This panel closes the cord end of a rack power unit and takes pushes and pulls of 50 N from mains cords. With x from the middle, z from the tray's underside and y inward from the outer face, it fits between floor z 1, cover z 43 and sides x ±219, clear of cover lips down to z 40, and takes M3 screws from below and above at x −191/−10/191, y 7, and from each side at y 10, z 7/36. It carries snap-in inlets (cut-out 27.5 × 20) at x −189/−154.5, z 23; M12 bushings with a flat 5.2 above their axis at x −126/−22, z 18.5 and at x 8/36.8/65.6/94.4/123.2/152, z 32; board headers 31.75 × 10 at x −90.3/−55, z 12.6 and 25.4 × 8.6 at those same six x, z 11.9; a clinch nut (5.4 shank) at x 207.5, z 10; and an M4 stud at x −208, z 12.

Cord forces act on a thin, heavily pierced wall, so all four edges are folded inward and screwed. The sheet is 1 mm galvanised steel, turret punched, with powder outside and earth points masked.

The floor and cover flanges are 12 deep, and the side flanges 15. The long flanges stop at x ±216.5, clear of the corner bends. The side flanges run from z 3.5 to 39.3, between the tray's bend and the cover's lip. Ten tapped collars take the screws, so they need no loose nuts inside.

The headers are fixed to a board, not to this panel, so their openings have 0.5 mm of play all round. Between the small ones 2.4 mm of sheet remains. The bushing holes have 0.2 mm of play and keep the flat, which stops a breaker or fuse holder from turning as its nut is tightened. The inlet cut-outs follow the inlets' own size.

The part in FreeCAD (millimetres):

```python
"""Connector panel."""

import FreeCAD as App
import Part
from FreeCAD import Vector

W = 440
H = 44
T, R = 1, 1  # sheet and inner bend radius
SEAM = 0.2  # play at each of the tray's sides; there is none under the cover
INSIDE = W / 2 - T - SEAM  # outer faces of the flanges that go between the tray's sides
CORNER = 216.5  # floor and cover flanges end here, clear of the corner bends
FLANGE, FLANGE_SCREW = 12, 7  # inner flanges
END_Z = (3.5, 39.3)  # end flanges pass between the tray's bend and the cover's lip
SIDE_Z = (7, 36)  # two rows of holes in each side
COLLAR_H = 1.1
PANEL_SCREW_X, PANEL_SCREW_Y, PANEL_END = (-191, -10, 191), 10, 15
INLET_X, INLET_Z, INLET_CUT = (-189, -154.5), 23, (27.5, 20)
BREAKER_X, BREAKER_Z = (-126, -22), 18.5
BUSH_D, BUSH_FLAT, BUSH_PLAY = 12, 5.2, 0.2  # M12 x 1 bushings of breakers and fuse holders
LARGE_X = (-90.3, -55)
SMALL_X = [8 + 28.8 * i for i in range(6)]
FUSE_Z = 32
EARTH_X, EARTH_Z, CLINCH_D = 207.5, 10, 5.4
LARGE = {"x": LARGE_X, "pitch": 6.35, "high": 10}
SMALL = {"x": SMALL_X, "pitch": 5.08, "high": 8.6}
HEADER_PLAY = 0.5
BOARD_Z = 6
BOARD_T = 1.6
BOARD_TOP = BOARD_Z + BOARD_T
PANEL_STUD = (-208, 12)
STUD_D = 4


def header_cutout(port):
    """Width, height and middle height of the panel's opening."""
    return 5 * port["pitch"] + 2 * HEADER_PLAY, port["high"] + 2 * HEADER_PLAY, BOARD_TOP + port["high"] / 2


BUSHES = [(x, BREAKER_Z) for x in BREAKER_X] + [(x, FUSE_Z) for x in SMALL_X]

# Threads in the flanges: places on the sheet's outside and direction into the panel
PANEL_THREADS = [
    ([Vector(x, FLANGE_SCREW, T) for x in PANEL_SCREW_X], Vector(0, 0, 1)),
    ([Vector(x, FLANGE_SCREW, H - T) for x in PANEL_SCREW_X], Vector(0, 0, -1)),
    ([Vector(-INSIDE, PANEL_SCREW_Y, z) for z in SIDE_Z], Vector(1, 0, 0)),
    ([Vector(INSIDE, PANEL_SCREW_Y, z) for z in SIDE_Z], Vector(-1, 0, 0)),
]


def rounded(x, y, z, bends, r):
    """A block on y = 0 with its two front edges along the bends rounded."""
    block = Part.makeBox(x, y, z, Vector(-x / 2, 0, -z / 2))
    edges = [
        e
        for e in block.Edges
        if e.BoundBox.YMax < 0.01 and abs(e.tangentAt(e.FirstParameter).dot(bends)) > 0.99
    ]
    return block.makeFillet(r, edges)


def upright():
    """A wall on y = 0 with flanges on the floor and under the cover."""
    height = H - 2 * T
    bends = Vector(1, 0, 0)
    inner = rounded(2 * CORNER, FLANGE - T, height - 2 * T, bends, R).translated(Vector(0, T, 0))
    outer = rounded(2 * CORNER, FLANGE, height, bends, R + T)
    return outer.cut(inner).translated(Vector(0, 0, H / 2))


def ends():
    """The same wall's flanges on the tray's sides."""
    height = END_Z[1] - END_Z[0]
    bends = Vector(0, 0, 1)
    inner = rounded(2 * (INSIDE - T), PANEL_END - T, height, bends, R).translated(Vector(0, T, 0))
    outer = rounded(2 * INSIDE, PANEL_END, height, bends, R + T)
    return outer.cut(inner).translated(Vector(0, 0, sum(END_Z) / 2))


def collars(body, threads, d=3):
    # Tapped collars, drawn inward from the sheet's outside; their rounded roots are left sharp
    depth = T + COLLAR_H
    for points, way in threads:
        body = body.fuse([Part.makeCylinder((d + T) / 2, depth, p, way) for p in points])
        body = body.cut([Part.makeCylinder(d / 2, depth, p, way) for p in points])
    return body


def rectangle(x, z, width, height):
    """A rectangular piece of the wall, centred on x and z."""
    return Part.makeBox(width, T, height, Vector(x - width / 2, 0, z - height / 2))


def disc(x, z, d):
    """A round piece of the wall."""
    return Part.makeCylinder(d / 2, T, Vector(x, 0, z), Vector(0, 1, 0))


def bushes(play=0):
    """Round bushings with a flat against turning."""
    return [
        disc(x, z, BUSH_D + 2 * play).cut(
            rectangle(x, z + BUSH_FLAT + play + BUSH_D / 2, BUSH_D, BUSH_D)
        )
        for x, z in BUSHES
    ]


panel = upright().fuse(ends()).removeSplitter()
openings = [rectangle(x, INLET_Z, *INLET_CUT) for x in INLET_X]
openings += bushes(BUSH_PLAY)
for port in (LARGE, SMALL):
    width, height, z = header_cutout(port)
    openings += [rectangle(x, z, width, height) for x in port["x"]]
openings.append(disc(EARTH_X, EARTH_Z, CLINCH_D))
openings.append(disc(*PANEL_STUD, STUD_D))
panel = panel.cut(openings)
panel = collars(panel, PANEL_THREADS)

result = panel.removeSplitter()
Part.show(result)
```
